Please design the guide that turns a slide's steel dust strip downward as it leaves the moving table. One sits at each end of the carriage.

With x from the table's middle and z from the mounting face, the strip runs level with its underside at z 55.3 as far as x 20. By the carriage's end, x 32, it must slope down at about 27 degrees. It is 31 mm wide, 0.1 mm thick, hardened stainless, pulled with 4 N, and should not be bent beyond 450 MPa. It slides over the guide at up to 538 mm/s, dry.

The guide stands in a pocket of the carriage: floor at z 51.6, inner end at x 19.2, width 32.4 mm, corners of 3.3 mm radius, and a radius of 0.76 mm where the floor meets the walls. The floor has M2 threads at x 24.5, y ±5. No screw may touch the strip. Yearly need: 3,000.

A dry strip sliding at half a metre a second wants a smooth, slippery surface, so I mould this in acetal.

The top is part of a cylinder of 25 mm radius that starts level at x 20. The strip then bends to 200,000 x 0.1 / (2 x 25) = 400 MPa, inside the limit. At 27 degrees the curve is finished at x 31.5, and the block ends at 31.9, so the strip is carried through the whole bend and leaves as a tangent.

The block is 28 mm wide and 11.8 mm long, which keeps its corners out of the pocket's 3.3 mm radii. Left sharp, though, its two inner corners would stand 0.14 mm onto the floor's 0.76 mm radius, which would lift them by 0.01 mm. I round these two upright edges by 1 mm, and they clear it by 0.1 mm. Two countersunk M2 screws sit at z 54.2, which keeps even the outer edges of their heads about 0.17 mm below the running surface. The sides have 1 degree of draft and the mould parts at the flat underside, so no parting line crosses the strip's path.

The model, in CadQuery:

```python
"""Strip deflector."""

import cadquery as cq

DRAFT = 1
CLEAR = {2: 2.4, 2.5: 2.9, 3: 3.4, 4: 4.5}
SUNK_HEAD = 2.24  # ISO 10642: head over thread diameter
WAVE_Z = 55.3
WAVE_X = 20
WAVE_R = 25
CARRIAGE_L = 64
STEP_Z = 51.6
DEFLECTOR_W = 28
DEFLECTOR_CORNER = 1  # keeps the inner corners off the radius of the pocket's floor
DEFLECTOR_SCREWS = [(24.5, -5), (24.5, 5)]
DEFLECTOR_SEAT = 54.2


def sunk(body, m, seat, top, points):
    """Countersunk clearance holes whose heads lie at the seat, open up to the top."""
    plane = cq.Workplane("XY", origin=(0, 0, seat))
    head = SUNK_HEAD * m
    return (
        body.copyWorkplane(plane)
        .pushPoints(points)
        .circle(head / 2)
        .cutBlind(top - seat + 1)
        .copyWorkplane(plane)
        .pushPoints(points)
        .cskHole(CLEAR[m], head, 90)
    )


half = CARRIAGE_L / 2
s = (
    cq.Sketch()
    .rect(half - WAVE_X - 0.2, DEFLECTOR_W)
    .vertices("<X")
    .fillet(DEFLECTOR_CORNER)
)
wave = (
    cq.Workplane("XZ", origin=(WAVE_X, 0, WAVE_Z - WAVE_R))
    .circle(WAVE_R)
    .extrude(DEFLECTOR_W, both=True)
)
p = (
    cq.Workplane("XY", origin=((WAVE_X + half) / 2, 0, STEP_Z))
    .placeSketch(s)
    .extrude(WAVE_Z - STEP_Z, taper=DRAFT)
    .intersect(wave)
)

result = sunk(p, 2, DEFLECTOR_SEAT, WAVE_Z, DEFLECTOR_SCREWS)
```
